- Carries the torque of a servo motor to a gear wheel in a robot's elbow.
- Datum: the shoulder on the motor's shaft; lengths run away from the motor.
- Shaft: 24 mm across, 30 mm long from the shoulder, with an 8 mm wide key and an M8 thread in its end.
- Wheel: 85 teeth, module 2.5, 20° pressure angle. Its teeth lie from 65 to 83 mm, and its axis is 145 mm away.
- The motor must come out with the pinion on it, through a 110 mm bore.
- Torque 12 N m steady and 30 N m peak, both ways, at up to 3,000 rpm.
- Runs in fluid grease. There is no bearing beyond the shaft's end.
- 3,000 a year.

A centre distance of 145 mm with module 2.5 leaves 31 teeth for the pinion. Its tips measure 82.5 mm, so it passes the 110 mm bore with almost 14 mm all round. The peak tooth force is 30 N m / 38.75 mm = 770 N on an 18 mm face.

The teeth begin 35 mm beyond the shaft's end, so a 44 mm hub carries them. Its bore is 24 mm on the shaft and 32 mm ahead of it, which lets an end washer and screw in. The seat is 31 mm long on a 30 mm shaft, so the washer clamps the hub and not the shaft's end.

The keyway reaches 15.3 mm from the axis, inside the wider bore's 16 mm, and so doesn't notch the overhanging neck. 16MnCr5 is turned and hobbed, then case-hardened for the teeth's wear and ground true.

The part in FreeCAD (millimetres):

```python
"""Bend pinion. z = 0 is its toothed end and z runs toward the motor, whose shaft's shoulder is at z = 83."""

import math
import FreeCAD as App
import Part
from FreeCAD import Vector


def polar(radius, angle):
    return Vector(radius * math.cos(math.radians(angle)), radius * math.sin(math.radians(angle)), 0)


LEAD_IN = 0.5
HUB_PROUD = 1  # a pinion's hub is longer than its seat on the motor's shaft, so that the end washer clamps it to the shoulder
BACKLASH = 0.15

MODULE, TEETH, WIDTH = 2.5, 31, 18
TIP_D = MODULE * (TEETH + 2)
LENGTH = 83
SHAFT = 24
KEY_WIDTH, HUB_DEPTH = 8, 3.3  # DIN 6885-1

# steps (diameter, end) along z from 0
OUTSIDE = [(TIP_D + 2, WIDTH), (44, LENGTH)]
INSIDE = [(32, 53 - HUB_PROUD), (SHAFT, LENGTH)]


def profile(outside, inside):
    """The half section of a turned piece, anticlockwise, with a lead-in on each outer corner."""
    def stairs(steps):
        starts = [0] + [end for _, end in steps]
        return [Vector(d / 2, 0, z) for (d, end), start in zip(steps, starts) for z in (start, end)]

    corners = stairs(outside) + stairs(inside)[::-1]
    points = []
    for before, here, after in zip(corners[-1:] + corners[:-1], corners, corners[1:] + corners[:1]):
        come, go = here - before, after - here
        if come.cross(go).y < 0 and min(come.Length, go.Length) > 2 * LEAD_IN:
            points.append(here - come * (LEAD_IN / come.Length))
            points.append(here + go * (LEAD_IN / go.Length))
        else:
            points.append(here)
    return Part.Face(Part.makePolygon(points + points[:1]))


def flank(module, pitch, thinned):
    """Root, middle and tip of an involute tooth of 20 degrees: their radii, and half the tooth's angle at each."""
    def involute(r):
        angle = math.acos(min(pitch * math.cos(math.radians(20)) / r, 1))
        return math.tan(angle) - angle

    radii = (pitch - 1.25 * module, pitch - 0.2 * module, pitch + module)
    return radii, [math.degrees((math.pi * module / 2 - thinned) / (2 * pitch) + involute(pitch) - involute(r)) for r in radii]


def tooth_outline(module, teeth):
    """The first tooth is on +x."""
    radii, halves = flank(module, module * teeth / 2, BACKLASH)
    root, _, tip = radii
    step = 360 / teeth
    edges = []
    for k in range(teeth):
        middle = k * step
        rise, fall = ([polar(r, middle + side * half) for r, half in zip(radii, halves)] for side in (-1, 1))
        edges += [
            Part.Arc(*rise).toShape(),
            Part.Arc(rise[2], polar(tip, middle), fall[2]).toShape(),
            Part.Arc(fall[2], fall[1], fall[0]).toShape(),
            Part.LineSegment(fall[0], polar(root, middle + step - halves[0])).toShape(),
        ]
    return Part.Face(Part.Wire(edges))


# A turned blank with teeth on its largest step
blank = profile(OUTSIDE, INSIDE).revolve(Vector(0, 0, 0), Vector(0, 0, 1), 360)
pinion = blank.common(tooth_outline(MODULE, TEETH).extrude(Vector(0, 0, LENGTH)))

# The hub's keyway, toward +x
reach = SHAFT / 2 + HUB_DEPTH
keyway = Part.makeBox(reach, KEY_WIDTH, LENGTH, Vector(0, -KEY_WIDTH / 2, 0))

result = pinion.cut(keyway).removeSplitter()
Part.show(result)
```
